- End wall of a closed electrical cabinet that keeps cloth dust off servo drives and controls.
- Datum: the lower corner next to the mounting plate; first number away from the plate, second number up.
- The cabinet is 170 mm deep and 530 mm high. Its floor and roof are folded channels, to whose ends this wall is welded. They carry the flanges for plate and lid.
- Two bundles of leads pass at (122, 494) and (110, 315), through bought grommets for 58 x 46 mm holes with 64 x 52 mm rims.
- Two earth wires pass at (40, 175) and (40, 27), through grommets for 9.5 mm holes.
- It also holds a filter fan: 92 mm square hole, 116 mm square flange, four 4.2 mm tapping screws on a 102 mm square.
- 60 a year.

Floor, roof, plate and lid already stiffen the box, so this wall can be a flat sheet of 170 x 530 mm without a fold. DC01 of 1.2 mm welds well to the channels and gives the tapping screws enough to bite, in 3.2 mm holes. The laser cuts every opening in the same pass as the outline.

The leads fix four of the openings. What is left to place is the fan. Between the rims of the two large grommets there are 127 mm, which takes its 116 mm flange with 5 to 6 mm on each side. Its middle therefore lies at (60, 405). The flange then ends 2 mm from the plate's side of the wall, and the nearest screw holes keep 7 mm of sheet to that edge.

CAD program (FreeCAD, mm):

```python
"""Cabinet rear. X runs away from the mounting plate and Z up; the brief's datum lies at x = 935, z = 165."""

import FreeCAD as App
import Part
from FreeCAD import Vector

EY = Vector(0, 1, 0)
TAPPING_HOLE = 3.2
SKIN = 1.2
SIDE_X = 975
TUBE = 80
LEG_IN = SIDE_X - TUBE / 2
PANEL_Z = (165, 695)
CABINET_D = 170
ENTRY, ENTRY_RIM = (52, 40), 3  # the clear opening of a cable entry
REAR_ENTRIES = [(1057, 659, 0), (1045, 480, 0)]
EARTH_GROMMETS, EARTH_GROMMET_D = [(SIDE_X, 340), (SIDE_X, 192)], 9.5
FAN = dict(cut=92, flange=116, screws=102)
FAN_AT = (995, 570)


def holes(d, starts, way, depth):
    return [Part.makeCylinder(d / 2, depth, Vector(*at), way) for at in starts]


def oblong(x, z, radius, width):
    """A block between limits in x and z, its corners rounded, with a width in y about zero."""
    (x0, x1), (z0, z1) = x, z
    block = Part.makeBox(x1 - x0, width, z1 - z0, Vector(x0, -width / 2, z0))
    corners = [e for e in block.Edges if e.BoundBox.YLength > width / 2]
    return block.makeFillet(radius, corners)


def about(middle, width):
    return middle - width / 2, middle + width / 2


def unit_screws(unit):
    return [(u, v) for u in about(0, unit["screws"]) for v in about(0, unit["screws"])]


def unit_cutout(unit, at, width):
    """The square hole of a flanged unit, and four for its tapping screws."""
    x, z = at
    square = oblong(about(x, unit["cut"]), about(z, unit["cut"]), 2, width)
    screws = [(x + u, -width / 2, z + v) for u, v in unit_screws(unit)]
    return [square] + holes(TAPPING_HOLE, screws, EY, width)


def cabinet_wall(entries):
    wall = oblong((LEG_IN, LEG_IN + CABINET_D), PANEL_Z, 2, SKIN)
    openings = []
    for x, z, turn in entries:
        width, height = [size + 2 * ENTRY_RIM for size in ENTRY]
        opening = oblong(about(x, width), about(z, height), 6, 2 * SKIN)
        opening.rotate(Vector(x, 0, z), Vector(0, -1, 0), turn)
        openings.append(opening)
    return wall.cut(openings)


wall = cabinet_wall(REAR_ENTRIES)
wall = wall.cut(unit_cutout(FAN, FAN_AT, 2 * SKIN))
wall = wall.cut(holes(EARTH_GROMMET_D, [(x, -SKIN, z) for x, z in EARTH_GROMMETS], EY, 2 * SKIN))

result = wall
Part.show(result)
```
